- Closes the gear room of a micro RC servo, fixes it to the helicopter, guides the output and stops it. 200,000 a year, for dry and damp air.
- Datum: x from the lead end, y from mid-plane, z from the mounting face; mm.
- Frame: two 1.4 screws, 17.5 apart about x 7.
- Case below: 14 × 6.2, with 0.7 holes at (0.8, −2.3) and (13.2, 2.3). The gear pins stand in it.
- Case screws, 0.8 × 14: one from above at (0.8, 2.3), head seat z 5.5; one from below at (13.2, −2.3), tip z 3.8.
- Output gear: axis (3.3, 0), journal 3.07, shoulder z 4.07, teeth 4.72 across. A lug 40° wide, radius 2.04, z 3.9 to 4.65, points to the lead end; stop it 70° each way against 11.2 mN·m.
- Pin 0.5 at (6.3, 0), end z 4.9; its gear tops out at z 4.07, with a wheel 4.6 across up to z 1.0.
- Pin 0.4 at (9.0, 1.0), end z 0.25; hold its gear down at z −0.6.
- The horn turns above z 6.5.

The lid has to line up a bore and two pin ends with the case below. Bore, seats and pegs therefore all stand in the mould's core, and the part is moulded in PA6, parted under the ears. It is conditioned before gauging, because nylon swells.

The bore is 3.10 mm, 0.03 mm over the journal. Round it hangs a half sleeve: its lower face takes the gear's thrust, and its two ends stop the lug after 70 degrees.

The short pin's gear lies deep, so a post comes down to it, tied to the flank by a rib. The post stands 0.24 mm off the pin's axis, away from the neighbouring 4.6 mm wheel. Centred on the pin, it would touch that wheel.

Pegs 1.8 mm long enter 1 mm before the pins reach their funnelled seats. The ears are 0.8 mm thick with 1.6 mm holes, which leaves the 1.4 mm screws some play.

The model, in CadQuery:

```python
"""Top cover, drawn in its place on the servo: the mounting face, the brief's z 0, lies at z 14.5."""

import math
import cadquery as cq

PUSH = 0.01
LENGTH, THICK, CORNER = 14.0, 6.2, 0.5
WALL, INSIDE_R = 0.5, 0.15
DRAFT = 0.5
Z_BOX = 4.3
Z_TOP_SEAM = 14.5
LEAD_IN = 0.15
BLEND = 0.12
POST_INSET, POST_R = 0.8, 0.8
POST_Y = THICK / 2 - POST_INSET
TOP_SCREW_AT, BOTTOM_SCREW_AT = (POST_INSET, POST_Y), (LENGTH - POST_INSET, -POST_Y)
PEGS_AT = [(POST_INSET, -POST_Y), (LENGTH - POST_INSET, POST_Y)]
POST_HOLE, PEG_HOLE, PEG_H = 0.9, 0.7, 1.8  # the pegs enter before the gear pins do
LID_W = 5.2
Z_LID, Z_PAD = 20.3, 20.45
Z_BEVEL, BEVEL_X = 19.7, 0.95
GROOVE_X, PAD_X, PAD_END_X = 6.5, 7.0, 13.0
Z_LEDGE_LOW, Z_LEDGE = 18.7, 20.0
SHOULDER_R, CHEEK_R, Z_SHOULDER = 3.0, 1.6, 18.2
NOTCH_Y, NOTCH_ANGLE, SEAT_D = 1.0, 25, 1.3
DIMPLE_AT, DIMPLE_D, DIMPLE_DEEP, PIP_D = (7.85, 0.85), 1.4, 0.2, 0.6
BUTTON_AT, BUTTON_D, BUTTON_RING_D, BUTTON_H, BUTTON_RING_DEEP = (9.5, -0.6), 1.5, 1.95, 0.12, 0.15
EAR_T, EAR_FLANK, EAR_REACH, EAR_EDGE_R, EAR_ROOT_R = 0.8, 2.3, 3.3, 0.1, 0.2
EAR_PITCH, EAR_HOLE = 17.5, 1.6  # the helicopter frame's two screws, 1.4 mm
Z_ROOF, Z_PAD_ROOF, LID_WALL = 19.3, 19.8, 0.4
SLEEVE_R = 2.1
Z_DECK = 12.1
COLLAR_BRIDGE = 1.4
BOSS_B_D = 1.3
MESHES = [(0.12, 8, 22, 0.7, 0.015), (0.12, 9, 39, 0.7, 0.02), (0.15, 9, 31, 0.8, 0.02), (0.15, 11, 29, 1.3, 0.015), (0.2, 8, 22, 2.7, 0.02)]
TIER_GAP, THRUST_PLAY, END_PLAY = 0.2, 0.03, 0.1  # a stack floats three thrust plays, so that no two wheels meet
CENTRES = [module * (pinion + wheel) / 2 for module, pinion, wheel, *_ in MESHES]
FACES = [mesh[3] for mesh in MESHES]
Z_TIERS = [Z_DECK + TIER_GAP * k + sum(FACES[1:k]) for k in range(1, len(MESHES))]
Z_WHEEL = [Z_TIERS[1], *Z_TIERS]  # the first gear stands on its pinion, its wheel level with the third
Z_WHEEL_TOP = [z + face for z, face in zip(Z_WHEEL, FACES)]
Z_THRUST = Z_WHEEL_TOP[4] + TIER_GAP
OUTPUT_AT, MOTOR_AT = (3.3, 0), (10.5, 0)
PIN_B_AT = (OUTPUT_AT[0] + CENTRES[4], 0)
SPAN = math.dist(MOTOR_AT, PIN_B_AT)
PIN_A_ANGLE = math.acos((CENTRES[1] ** 2 + SPAN**2 - CENTRES[0] ** 2) / (2 * CENTRES[1] * SPAN))  # it stands off the middle
PIN_A_AT = (PIN_B_AT[0] + CENTRES[1] * math.cos(PIN_A_ANGLE), CENTRES[1] * math.sin(PIN_A_ANGLE))
PIN_A_D = 0.4
PIN_A_L = 3.2
PIN_B_D = 0.5
PIN_B_L = 8.4
Z_PIN_A = 11.55
Z_PIN_B = 11.0
PIN_END_ROOM = 0.2
LID_SEAT_LEAD_IN = 0.14
POST_A_D, POST_A_OFFSET, POST_RIB = 1.3, 0.24, 0.5
JOURNAL_D = 3.1
Z_TIP = 23.2
SCREW_L = 14.0
SCREW_PILOT = 0.64
SCREW_TIP_ROOM = 0.55
LEAN = math.tan(math.radians(DRAFT))


def polar(r, degrees):
    return r * math.cos(math.radians(degrees)), r * math.sin(math.radians(degrees))


def cylinder(at, z, d, height):
    """An upright cylinder that stands on level z."""
    return cq.Workplane(origin=(*at, z)).circle(d / 2).extrude(height)


def cone(at, z, r_low, r_high, height):
    """An upright cone that stands on level z."""
    return cq.Workplane(obj=cq.Solid.makeCone(r_low, r_high, height, cq.Vector(*at, z), cq.Vector(0, 0, 1)))


def room_outline(inset=WALL):
    """The inside of a tier, between its four corner posts."""
    return (
        cq.Sketch()
        .push([(LENGTH / 2, 0)])
        .rect(LENGTH - 2 * inset, THICK - 2 * inset)
        .reset()
        .push([TOP_SCREW_AT, BOTTOM_SCREW_AT, *PEGS_AT])
        .circle(POST_R, mode="s")
        .reset()
        .clean()
        .vertices()
        .fillet(INSIDE_R)
        .reset()
    )


def gear_room():
    """The hollow of the top cover."""
    room = cq.Workplane(origin=(0, 0, Z_TOP_SEAM)).placeSketch(room_outline()).extrude(Z_PAD_ROOF - Z_TOP_SEAM, taper=DRAFT)
    side = (
        cq.Workplane("XZ")
        .polyline([(LENGTH, Z_SHOULDER - 1), (LENGTH, Z_TOP_SEAM), (0, Z_TOP_SEAM), (0, Z_ROOF), (PAD_X + WALL, Z_ROOF),
                   (PAD_X + 2 * WALL, Z_PAD_ROOF), (PAD_END_X - WALL, Z_PAD_ROOF)])
        .close()
        .extrude(THICK, both=True)
    )
    flank = (
        cq.Workplane("XZ")
        .workplane(offset=LID_W / 2 - LID_WALL)
        .polyline([(0, Z_LEDGE_LOW - WALL), (GROOVE_X, Z_LEDGE - WALL), (LENGTH, Z_LEDGE - WALL), (LENGTH, Z_PAD), (0, Z_PAD)])
        .close()
        .extrude(1)
    )
    return room.intersect(side).cut(flank.mirror("XZ", union=True))


cover = (
    cq.Workplane(origin=(LENGTH / 2, 0, Z_TOP_SEAM))
    .placeSketch(cq.Sketch().rect(LENGTH, THICK).vertices().fillet(CORNER).reset())
    .extrude(Z_TIP - Z_TOP_SEAM, taper=DRAFT)
)

# Side view: bevel, low lid, groove, pad and round shoulder
side_view = (
    cq.Workplane("XZ")
    .polyline([(LENGTH, Z_SHOULDER), (LENGTH, Z_TOP_SEAM), (0, Z_TOP_SEAM), (0, Z_BEVEL), (BEVEL_X, Z_LID), (GROOVE_X, Z_LID),
               (GROOVE_X, Z_LEDGE), (PAD_X, Z_LEDGE), (PAD_X, Z_PAD), (PAD_END_X, Z_PAD)])
    .radiusArc((LENGTH, Z_SHOULDER), SHOULDER_R)
    .close()
    .extrude(THICK, both=True)
)
cover = cover.intersect(side_view)

# Both flanks step back above a sloping ledge; the screw's corner stays full
step = (
    cq.Workplane("XZ")
    .workplane(offset=LID_W / 2)
    .polyline([(LENGTH, Z_LEDGE - CHEEK_R), (LENGTH, Z_TIP), (0, Z_TIP), (0, Z_LEDGE_LOW), (GROOVE_X, Z_LEDGE), (LENGTH - CHEEK_R, Z_LEDGE)])
    .radiusArc((LENGTH, Z_LEDGE - CHEEK_R), CHEEK_R)
    .close()
    .extrude(1)
)
screw_corner = cq.Workplane(origin=(0, 0, Z_LEDGE_LOW - 1)).box(2 * POST_INSET, THICK, Z_BEVEL - Z_LEDGE_LOW + 1, centered=False)
cover = cover.cut(step.mirror("XZ", union=True).cut(screw_corner))

# Blends round lid and pad, down the shoulder and the near corner, and along both ledges
rims = cover.edges().filter(lambda e: Z_LID - 0.01 <= e.Center().z <= Z_PAD + 0.01)
shoulders = cover.edges().filter(lambda e: e.geomType() == "CIRCLE" and math.isclose(e.radius(), SHOULDER_R))
corner = cover.edges().filter(lambda e: abs(e.Center().y + LID_W / 2) <= 0.01 and 0 <= e.Center().x <= BEVEL_X)
cover = rims.add(shoulders).add(corner).fillet(BLEND)
cover = (
    cover.edges()
    .filter(lambda e: Z_LEDGE_LOW <= e.Center().z <= Z_PAD and abs(e.Center().y) > THICK / 2 - BLEND and e.Length() > CHEEK_R)
    .fillet(BLEND)
)

# Slanting notch with the screw's seat
notch = (
    cq.Workplane()
    .box(LENGTH, THICK, 1, centered=(True, False, False))
    .rotate((0, 0, 0), (0, 0, 1), NOTCH_ANGLE)
    .translate((0, NOTCH_Y, Z_BEVEL))
)
cover = cover.cut(notch).union(cylinder(TOP_SCREW_AT, Z_BEVEL, SEAT_D, Z_LEDGE - Z_BEVEL))

# Ears, with a rounded rim and a blend at the root
ears = (
    cq.Workplane(origin=(0, 0, Z_TOP_SEAM))
    .moveTo(-EAR_FLANK, THICK / 2)
    .threePointArc((-EAR_REACH, 0), (-EAR_FLANK, -THICK / 2))
    .lineTo(LENGTH + EAR_FLANK, -THICK / 2)
    .threePointArc((LENGTH + EAR_REACH, 0), (LENGTH + EAR_FLANK, THICK / 2))
    .close()
    .extrude(EAR_T, taper=DRAFT)
)
cover = cover.union(ears)
cover = (
    cover.edges()
    .filter(lambda e: abs(e.Center().z - Z_TOP_SEAM - EAR_T) <= 0.01 and abs(e.Center().x - LENGTH / 2) > LENGTH / 2 + EAR_FLANK)
    .fillet(EAR_EDGE_R)
)
root_x = LEAN * EAR_T
roots = (
    cq.Workplane("XZ")
    .pushPoints([(root_x, Z_TOP_SEAM + EAR_T), (LENGTH - root_x, Z_TOP_SEAM + EAR_T)])
    .rect(2 * EAR_ROOT_R, 2 * EAR_ROOT_R)
    .extrude(LID_W / 2, both=True)
)
root_rounds = (
    cq.Workplane("XZ")
    .pushPoints([(root_x - EAR_ROOT_R, Z_TOP_SEAM + EAR_T + EAR_ROOT_R), (LENGTH - root_x + EAR_ROOT_R, Z_TOP_SEAM + EAR_T + EAR_ROOT_R)])
    .circle(EAR_ROOT_R)
    .extrude(LID_W / 2, both=True)
)
cover = cover.union(roots.cut(root_rounds))
ear_holes = cq.Workplane(origin=(LENGTH / 2, 0, Z_TOP_SEAM)).pushPoints([(-EAR_PITCH / 2, 0), (EAR_PITCH / 2, 0)]).circle(EAR_HOLE / 2).extrude(EAR_T)
cover = cover.cut(ear_holes)
cover = (
    cover.edges("%CIRCLE")
    .filter(lambda e: abs(e.Center().z - Z_TOP_SEAM - EAR_T) <= 0.01 and math.isclose(e.radius(), EAR_HOLE / 2, abs_tol=1e-4))
    .fillet(EAR_EDGE_R)
)
cover = cover.cut(gear_room())

# Half sleeve under the lid: thrust face for the output gear, its ends are the stops
sleeve = (
    cq.Workplane(origin=(*OUTPUT_AT, Z_THRUST))
    .moveTo(0, -SLEEVE_R)
    .threePointArc((SLEEVE_R, 0), (0, SLEEVE_R))
    .close()
    .extrude(Z_ROOF - Z_THRUST)
    .moveTo(COLLAR_BRIDGE / 2, 0)
    .rect(COLLAR_BRIDGE, LID_W)
    .extrude(Z_ROOF - Z_THRUST)
)
boss = (
    cq.Workplane(origin=(*PIN_B_AT, Z_THRUST))
    .circle(BOSS_B_D / 2)
    .extrude(Z_ROOF - Z_THRUST)
    .moveTo(-BOSS_B_D / 2, 0)
    .rect(BOSS_B_D, BOSS_B_D)
    .extrude(Z_ROOF - Z_THRUST)
)
cover = (
    cover.union(sleeve.union(boss))
    .cut(cylinder(OUTPUT_AT, Z_THRUST, JOURNAL_D, Z_PAD - Z_THRUST))
    .cut(cone(OUTPUT_AT, Z_THRUST, JOURNAL_D / 2 + LEAD_IN, JOURNAL_D / 2, LEAD_IN))
)

# Post that holds the first gear down, tied to the flank by a rib, and the seats of both pins
z_post = Z_WHEEL_TOP[0] + THRUST_PLAY
post_dx, post_dy = polar(POST_A_OFFSET, math.degrees(PIN_A_ANGLE))
post_x, post_y = PIN_A_AT[0] + post_dx, PIN_A_AT[1] + post_dy
cover = cover.union(
    cone((post_x, post_y), z_post, POST_A_D / 2, POST_A_D / 2 + LEAN * (Z_PAD_ROOF - z_post), Z_PAD_ROOF + END_PLAY - z_post)
)
rib_l = LID_W / 2 + END_PLAY - post_y
rib_h = Z_PAD_ROOF + END_PLAY - Z_TOP_SEAM
rib = (
    cq.Workplane(origin=(post_x, post_y + rib_l / 2, Z_TOP_SEAM))
    .rect(POST_RIB - 2 * LEAN * rib_h, rib_l - 2 * LEAN * rib_h)
    .workplane(offset=rib_h)
    .rect(POST_RIB, rib_l)
    .loft(ruled=True)
)
cover = cover.union(rib)
for at, d, mouth, end in (PIN_A_AT, PIN_A_D, z_post, Z_PIN_A + PIN_A_L), (PIN_B_AT, PIN_B_D, Z_THRUST, Z_PIN_B + PIN_B_L):
    cover = cover.cut(cylinder(at, mouth, d - PUSH, end + PIN_END_ROOM - mouth))
    cover = cover.cut(cone(at, mouth, (d - PUSH) / 2 + LID_SEAT_LEAD_IN, (d - PUSH) / 2, LID_SEAT_LEAD_IN))

# Dimple with its pip, and round button on the pad
cover = (
    cover.cut(cone(DIMPLE_AT, Z_PAD - DIMPLE_DEEP, DIMPLE_D / 2 - DIMPLE_DEEP, DIMPLE_D / 2, DIMPLE_DEEP))
    .union(cylinder(DIMPLE_AT, Z_PAD - DIMPLE_DEEP, PIP_D, DIMPLE_DEEP))
    .cut(cone(BUTTON_AT, Z_PAD - BUTTON_RING_DEEP, BUTTON_D / 2 + BUTTON_RING_DEEP / 3, BUTTON_RING_D / 2, BUTTON_RING_DEEP))
    .union(cylinder(BUTTON_AT, Z_PAD - BUTTON_RING_DEEP, BUTTON_D, BUTTON_RING_DEEP + BUTTON_H))
    .edges(">Z")
    .fillet(BUTTON_H)
)

# One screw passes, the other bites; pegs in the two other corners
pegs = cq.Workplane(origin=(0, 0, Z_TOP_SEAM)).pushPoints(PEGS_AT).circle((PEG_HOLE + PUSH) / 2).extrude(-PEG_H)
cover = (
    cover.cut(cylinder(TOP_SCREW_AT, Z_TOP_SEAM, POST_HOLE, Z_PAD - Z_TOP_SEAM))
    .cut(cylinder(BOTTOM_SCREW_AT, Z_TOP_SEAM, SCREW_PILOT, Z_BOX + SCREW_L + SCREW_TIP_ROOM - Z_TOP_SEAM))
    .union(pegs)
    .edges("<Z")
    .chamfer(LEAD_IN)
)

result = cover
```
